Inside a toy's rump an eccentric turns once a second. This part converts that into the wag of the tail.

Origin: the tail's pivot, a 5.2 mm pin; x forward, z up along the pin, with z 0 at the middle of the torso's height.
- Eccentric: acetal, 14.2 mm diameter, 3.7 mm throw, about an axis at x 17.7. It is free between z −9.3 and −5.5.
- A wall at x 5.3 to 6.4 has a slot 26 mm wide, from z −9.1 to −5.7.
- The tail's first segment is hollow. Its floor rises rearward from about z −16. It offers a hole for a 2.2 mm tapping screw at x −9.5, whose head seats at z −17.4, and a 3.3 mm hole at x −21.

If the tail is held in mid swing, the eccentric pushes with up to 34 N before the drive slips. Grease once. 100,000 a year.

The eccentric rubs on this part at every turn, so I mould it in acetal. The eccentric is acetal too, and that pair squeaks and wears when dry, so the grease must not be left out. The fork is a flat plate 2.8 mm thick, which passes through the slot in the wall with room to swing.

Two prongs straddle the eccentric and splay a little toward their tips: the play is 0.4 mm at the near end of its throw and 0.5 mm at the far end. They reach 2.5 mm past its centre at the far end of its throw, so contact never runs onto their tips. The crotch clears it by 0.7 mm at the near end.

At that far position the 34 N bend the prong's root, which is the weak spot. With a sharp inner corner and a steeper outer edge it would be 3.6 mm wide: 34 × 12.7 / 6.0 mm³ = 72 MPa, and acetal yields at 60 to 70 MPa. So the crotch is a half round of 7.2 mm radius, and each outer edge runs straight from 11.8 mm off the centre line at x 12.1 to 9 mm at x 1.1. That passes the slot with 0.4 mm to spare at the ends of the swing, and makes the root 4.6 mm wide where it is strained most: 34 × 11.7 / 9.9 mm³ = 40 MPa. The curve adds a fifth on its inside, which makes 48 MPa. A held tail must be tested even so, also near the ends of its swing, where the eccentric's lever shrinks and it pushes harder than 34 N.

The plate turns freely round the pivot pin in a 5.7 mm hole. Behind it a boss and a rib reach down to the segment's floor and are cut to its curve. One screw holds the boss, and a 3 mm peg further back stops the fork from twisting.

CAD program (FreeCAD, mm):

```python
"""Tail fork. It straddles the tail wheel's eccentric, turns on the root's pin, and stands on the first ring's floor.
X (u) and Z (w) point as in the brief, but the origin here lies 20 mm ahead of the tail's pivot and 55 mm below the brief's z 0."""

import math
import FreeCAD as App
import Part
from FreeCAD import Vector

FINE = 0.6
PLAY = 0.24
LEAD = 0.3  # lead-in chamfer
PILOT = 1.76
BOSS = 4.8
LEAN = 30
PINION = 10
WHEEL = 32
SLOW = 0.8
SLOW_STEP = SLOW * (PINION + WHEEL) / 2
HIP = (40, 60)
CRANK = (HIP[0] - SLOW_STEP, HIP[1])
REAR_WAY = 152
TAIL_WAY = 222
BIG = 24
SMALL = 18
TAIL_THROW = 3.7
TAIL_CAM_D = 14.2
FORK_W = (46.2, 49)
TAIL_ROOT = -20  # u
TAIL_RINGS = [
    [(-38.6, 41.4, 30, 27.6, 19.4), (-58, 32.4, 21, 25.4, 17.4), (-79, 23.6, 19, 21, 15.1)],
    [(-68.6, 27.1, 19, 18.2, 13.5), (-90, 19.9, 11, 16, 12.4), (-111, 14.2, 4, 11.6, 10.1)],
    [(-101, 16, 4, 10, 8.4), (-121.5, 13.7, 0, 6.7, 5.5), (-138.6, 14.5, 0, 2.2, 2.1)],
]
RING_WALL = 1.5
ROOT_PIN = 5.2
FORK_SCREW, FORK_PEG, FORK_PEG_D, FORK_SEAT = (-29.5, 0), (-41, 0), 3, 37.6  # in the torso's frame


def along(start, distance, angle):
    return start[0] + distance * math.cos(math.radians(angle)), start[1] + distance * math.sin(math.radians(angle))


BODY = App.Placement(Vector(0, 0, 0), App.Rotation(Vector(0, 1, 0), -LEAN))  # X is u, Z is w
REAR_IDLER = along(CRANK, SLOW * (SMALL + BIG) / 2, REAR_WAY)
TAIL_SHAFT = along(REAR_IDLER, SLOW * SMALL, TAIL_WAY)


def turning(profile, at=(0, 0)):
    """A profile of radius and height, revolved about Z."""
    points = [Vector(at[0] + r, at[1], z) for r, z in profile]
    face = Part.Face(Part.makePolygon([*points, points[0]]))
    return face.revolve(Vector(at[0], at[1], 0), Vector(0, 0, 1), 360)


def post(at, d, z0, z1, draft=FINE):
    """A drafted post from z0 with a lead-in at its tip z1."""
    tip, way = d / 2 - abs(z1 - z0) * math.tan(math.radians(draft)), math.copysign(LEAD, z1 - z0)
    return turning([(0, z0), (d / 2, z0), (tip, z1 - way), (tip - LEAD, z1), (0, z1)], at)


def bore(at, d, z0, z1, draft=0.0):
    """A hole from its mouth z0, which has a lead-in, to z1."""
    way = math.copysign(LEAD, z1 - z0)
    return turning([(0, z0), (d / 2 + LEAD, z0), (d / 2, z0 + way), (d / 2 - abs(z1 - z0) * math.tan(math.radians(draft)), z1), (0, z1)], at)


def pilot(at, z0, way, deep, d=PILOT):
    """The hole in which a tapping screw cuts its thread."""
    return bore(at, d + 0.06, z0, z0 + way * deep, 0.5)


def leaning(x, z, lean):
    return App.Placement(Vector(x, 0, z), App.Rotation(Vector(0, 1, 0), -lean))


def ring_room(k, wall):
    """The room inside a tail segment's cone, in the torso's frame."""
    sections = []
    for way, (x, z, lean, half, high) in zip((0.5, 0, -0.5), TAIL_RINGS[k]):
        place = BODY.inverse() * leaning(x, z, lean)
        ellipse = Part.Ellipse(
            place.multVec(Vector(way, half - wall, 0)),
            place.multVec(Vector(way, 0, high - wall)),
            place.multVec(Vector(way, 0, 0)),
        )
        sections.append(Part.Wire([ellipse.toShape()]))
    return Part.makeLoft(sections, True, False, False, 8)


gap, reach = (TAIL_CAM_D + PLAY) / 2, TAIL_SHAFT[0] + TAIL_THROW + 2.5
crotch = TAIL_SHAFT[0] - TAIL_THROW - gap - 0.6

# stem: a boss for the screw and a web back to the peg, both cut off by the ring's floor
tall = FORK_W[0] - FORK_SEAT
taper = tall * math.tan(math.radians(FINE))
boss_r = (BOSS - 0.2) / 2
boss = Part.makeCone(boss_r, boss_r + taper, tall, Vector(*FORK_SCREW, FORK_SEAT))
x0, x1, y1 = FORK_PEG[0] - 2, FORK_SCREW[0], 1.7
web = Part.makeWedge(x0, 0, -y1, -y1 + taper, x0 + taper, x1, tall, y1, y1 - taper, x1 - taper)
web.Placement = App.Placement(Vector(0, 0, FORK_W[0]), App.Rotation(Vector(1, 0, 0), -90))
stem = boss.fuse(web).removeSplitter().common(ring_room(0, RING_WALL + 0.02))

# the crotch is a half round, which spares the prongs' roots
corner, prong = Vector(crotch, gap, FORK_W[0]), Vector(reach, gap + 0.15, FORK_W[0])
a, b = Vector(0, -1, 0), (prong - corner).normalize()
turn = a.getAngle(b) / 2
arc = [
    corner + a * (gap / math.tan(turn)),
    corner + (a + b).normalize() * (gap / math.sin(turn) - gap),
    corner + b * (gap / math.tan(turn)),
]
side = [arc[2], prong] + [
    Vector(x, y, FORK_W[0])
    for x, y in [(reach, gap + 2.6), (crotch + 6, gap + 4.6), (crotch - 5, 9), (FORK_SCREW[0], 4), (FORK_PEG[0] - 2.4, 2.4)]
]
other_arc = [Vector(p.x, -p.y, p.z) for p in reversed(arc)]
other_side = [Vector(p.x, -p.y, p.z) for p in reversed(side)]
outline = Part.Wire([
    *Part.makePolygon(side + other_side).Edges,
    Part.Arc(*other_arc).toShape(),
    Part.LineSegment(other_arc[-1], arc[0]).toShape(),
    Part.Arc(*arc).toShape(),
])
fork = Part.Face(outline).extrude(Vector(0, 0, FORK_W[1] - FORK_W[0]))
fork = fork.multiFuse([stem, post(FORK_PEG, FORK_PEG_D, FORK_W[0], FORK_SEAT + 3.3, 0)]).removeSplitter()
fork = fork.cut(pilot(FORK_SCREW, FORK_SEAT + 1, 1, 8.4))
fork = fork.cut(bore((TAIL_ROOT, 0), ROOT_PIN + 2 * PLAY, FORK_W[1], FORK_W[0]))

result = fork.removeSplitter()
Part.show(result)
```
